A plain 8 mm round inductive switch has to sit on top of a gripper's body, pointing forward, and be slid to its sensing distance without coming loose from the body.

The body's flat top is zero height. It offers two M3 threads, 6 mm deep and 8 mm apart, in line with the switch. The switch's axis runs 6 mm to one side of that line. Robot clearance ends 18 mm above the top. The only loads are the switch's own weight and its cable while the robot moves. Two go on each gripper, so 1,200 a year. Oil mist is normal.

Fixing and pinching are kept apart: two screws hold the clamp to the body on one side of the switch, and a third closes it on the other. Loosening the third frees the switch only.

The block is 16 × 20 × 12 mm, milled from 6061-T6, reamed to 8 mm and slit last, so the reamer meets a closed hole. It is anodised black.

The bore's axis is 4.8 mm up, which leaves a 0.8 mm floor. A 1 mm slit runs from the bore to the free side. An M3 screw crosses it, clear above and threaded below. The fixing screws sit in counterbores 3.2 mm deep; with M3 × 14 screws, 5.2 mm reaches into the body. Between their holes and the bore 0.4 mm of metal remains, the thinnest place.

The model, in CadQuery:

```python
"""Sensor clamp."""

import cadquery as cq

EDGE = 0.3  # broken edges
CLAMP_L, CLAMP_W, CLAMP_H = 16, 20, 12
CLAMP_BORE, CLAMP_BORE_Z, CLAMP_SLIT = 8, 4.8, 1
CLAMP_SCREWS, PINCH_SCREW = ((-4, 6), (4, 6)), (0, -6)
M3_CLEAR, M3_HEAD_BORE, M3_HEAD_DEPTH = 3.2, 6, 3.2

block = cq.Workplane("XY").box(CLAMP_L, CLAMP_W, CLAMP_H, centered=(True, True, False))
outline = block.edges("|Z").chamfer(EDGE)

bore = (
    cq.Workplane("YZ", origin=(0, 0, CLAMP_BORE_Z))
    .circle(CLAMP_BORE / 2)
    .extrude(CLAMP_L, both=True)
)
slit = (
    cq.Workplane("YZ", origin=(0, 0, CLAMP_BORE_Z))
    .moveTo(-CLAMP_W / 2, 0)
    .rect(CLAMP_W, CLAMP_SLIT)
    .extrude(CLAMP_L, both=True)
)

clamp = (
    block.faces(">Z").edges().chamfer(EDGE)
    .intersect(outline)
    .cut(bore)
    .cut(slit)
    .faces(">Z").workplane(origin=(0, 0, CLAMP_H))
    .pushPoints(CLAMP_SCREWS)
    .cboreHole(M3_CLEAR, M3_HEAD_BORE, M3_HEAD_DEPTH)
    .pushPoints([PINCH_SCREW])
    .cboreHole(M3_CLEAR, M3_HEAD_BORE, M3_HEAD_DEPTH, CLAMP_H - CLAMP_BORE_Z)
    .pushPoints([PINCH_SCREW])
    .hole(3)
)

result = clamp
```
